Torque crosses from one shaft to a parallel one through a row of spur gears, module 0.5 and 20° pressure angle. This gear runs between an 18-tooth gear, 10.5 mm away on one side, and a 22-tooth gear, 11.5 mm away on the opposite side. Each mesh carries 200 N, with short peaks of 250 N and 900 N in a rare jam, in both directions of turning, at 563 rpm. It turns on a drawn-cup needle bush, 6.5 mm outside and 6 mm long, over a fixed pin. The pocket is 13.7 mm across and 7.2 mm deep, with a washer 0.5 mm thick and 7 mm across on either side of the gear. Grease lubricated; 400 a year, two for each tool.

Both centre distances give the same answer: 2 × 10.5 / 0.5 - 18 = 24 teeth, 13 mm over the tips, which clears the pocket by 0.35 mm all round.

Every tooth is pushed on one side by the driving gear and on the other by the driven one, so it bends both ways in each turn. At 250 N the root sees about 250 / (6 × 0.5 × 0.34) = 245 MPa. Case-hardened 16MnCr5 stands that, and its hard flanks resist wear. A jam at 900 N brings some 880 MPa, which has to be tested. The teeth are hobbed from bar.

The width is 6 mm, the same as the bush, and leaves 0.2 mm of play between the washers. But washers 7 mm across miss the gear's faces: the chamfered mouths are 6.49 + 2 × 0.3 = 7.09 mm, so the bush's thin rim rubs on them instead. The washers' designer is therefore asked for washers 9 mm across and equally thick, which bear on a ring (9 - 7.09) / 2 = 0.95 mm wide on each face and stay inside the 10.75 mm root circle. They have to be punched from 0.5 mm steel strip: the stock 9 mm washer for a 3 mm pin is 0.8 mm thick, and two of them with the gear take 7.6 mm of a pocket 7.2 mm deep. The bush's thin cup takes its roundness from the hole it is pressed into, so the bore is ground after hardening, to 6.49 mm. Between bore and tooth root there are 2.1 mm of steel. Both mouths have a 0.3 mm chamfer to start the bush.

CAD program (CadQuery, mm):

```python
"""Idler."""

import math
import cadquery as cq

PRESS = 0.01
LEAD_IN = 0.3
HEAD_MODULE = 0.5
IDLER_TEETH = 24
GEAR_W = 6
BACKLASH = 0.02  # taken off each tooth
NEEDLE_D = 6.5


def gear_blank(module, teeth, width):
    return (
        cq.Workplane("XY")
        .circle(module * (teeth + 2) / 2)
        .circle((NEEDLE_D - PRESS) / 2)
        .extrude(width)
        .edges(cq.selectors.RadiusNthSelector(0))
        .chamfer(LEAD_IN)
    )


def flank(module, teeth, inner, outer, thinner):
    """Radii and half angles along the 20 degree involute of one tooth."""
    pressure = math.radians(20)
    base = module * teeth / 2 * math.cos(pressure)
    half = (math.pi * module / 2 - thinner) / (module * teeth) + math.tan(pressure) - pressure
    first, last = (math.sqrt(max(r / base, 1) ** 2 - 1) for r in (inner, outer))
    rolls = [first + (last - first) * k for k in (0, 0.4, 0.65, 0.85, 1)]
    return [(base * math.hypot(1, roll), half - roll + math.atan(roll)) for roll in rolls]


def polar(r, angle):
    return r * math.cos(angle), r * math.sin(angle)


def tooth_gaps(module, teeth, width):
    """The gaps of a spur gear that has a tooth on +x."""
    root, half_pitch = module * (teeth / 2 - 1.25), math.pi / teeth
    side = [(r, half_pitch - a) for r, a in flank(module, teeth, root, module * (teeth / 2 + 1.1), BACKLASH)]
    upper, lower = ([polar(r, way * a) for r, a in side] for way in (1, -1))
    foot = [polar(root, way * side[0][1]) for way in (1, -1)]
    gap = (
        cq.Workplane("XY")
        .moveTo(*foot[0])
        .lineTo(*upper[0])
        .spline(upper[1:], includeCurrent=True)
        .threePointArc((side[-1][0], 0), lower[-1])
        .spline(lower[-2::-1], includeCurrent=True)
        .lineTo(*foot[1])
        .threePointArc((root, 0), foot[0])
        .close()
        .extrude(width)
        .val()
    )
    return (
        cq.Workplane("XY")
        .polarArray(0, 180 / teeth, 360, teeth)
        .eachpoint(lambda loc: gap.moved(loc))
    )


gear = gear_blank(HEAD_MODULE, IDLER_TEETH, GEAR_W).cut(tooth_gaps(HEAD_MODULE, IDLER_TEETH, GEAR_W))

result = gear
```
